A torch lead, 10 mm thick, leaves the end of a plastic wiring duct on top of a steel arm and then loops to a moving welding head. We need a part on the arm that guides the lead at that point and keeps the loop's sideways pull off the duct.

Datum is the arm's flat top, on its middle line. The duct with its lid is 42.4 mm wide and 45.5 mm high, and ends 10 mm behind the part. The lead runs 24 mm above the arm. It passes a rubber grommet made for a 32 mm hole in 5 mm plate, with a 37 mm flange. Expect a pull of 20 N. The arm is painted with everything welded to it. Quantity: 60 a year.

A flat plate standing across the arm is enough. It is laser cut from 5 mm S235, the thickness the grommet wants, and welded to the arm before painting, so it needs no screws.

At 46 x 54 mm it covers the whole end of the duct. The 32 mm hole sits 24 mm up, in line with the lead. That leaves 8 mm of plate below the hole, and the grommet's flange stays 5.5 mm above the arm, which keeps it off the weld. The sides are 7 mm wide at the hole.

The load hardly matters: 20 N x 24 mm on a 46 x 5 mm foot is 2.5 MPa. The two upper corners are rounded to 3 mm, since hands and cables pass there. That rounds only the outline and would leave the laser-cut edges square and sharp, so both edges of the sides and top are ground to a 0.5 mm chamfer before the plate is welded on. The hole's edges stay square, under the grommet.

The model, in CadQuery:

```python
"""Duct lug, drawn lying flat: x across the arm from its middle line, y up from the arm's top, z through the plate, away from the duct."""

import cadquery as cq

WALL = 5
LUG_W = 46
LUG_H = 54
LUG_HOLE = 32
LUG_HOLE_Z = 24
PLATE_BREAK = 0.5  # ground at 45 degrees on the cut edges that a hand meets


lug = (
    cq.Workplane("XY")
    .box(LUG_W, LUG_H, WALL, centered=(True, False, False))
    .edges("|Z and >Y")
    .fillet(3)
    .faces("<Z or >Z")
    .edges("not <Y")
    .chamfer(PLATE_BREAK)  # all but the foot's two, which are welded
)
lug = lug.cut(cq.Workplane("XY").center(0, LUG_HOLE_Z).circle(LUG_HOLE / 2).extrude(WALL))

result = lug
```
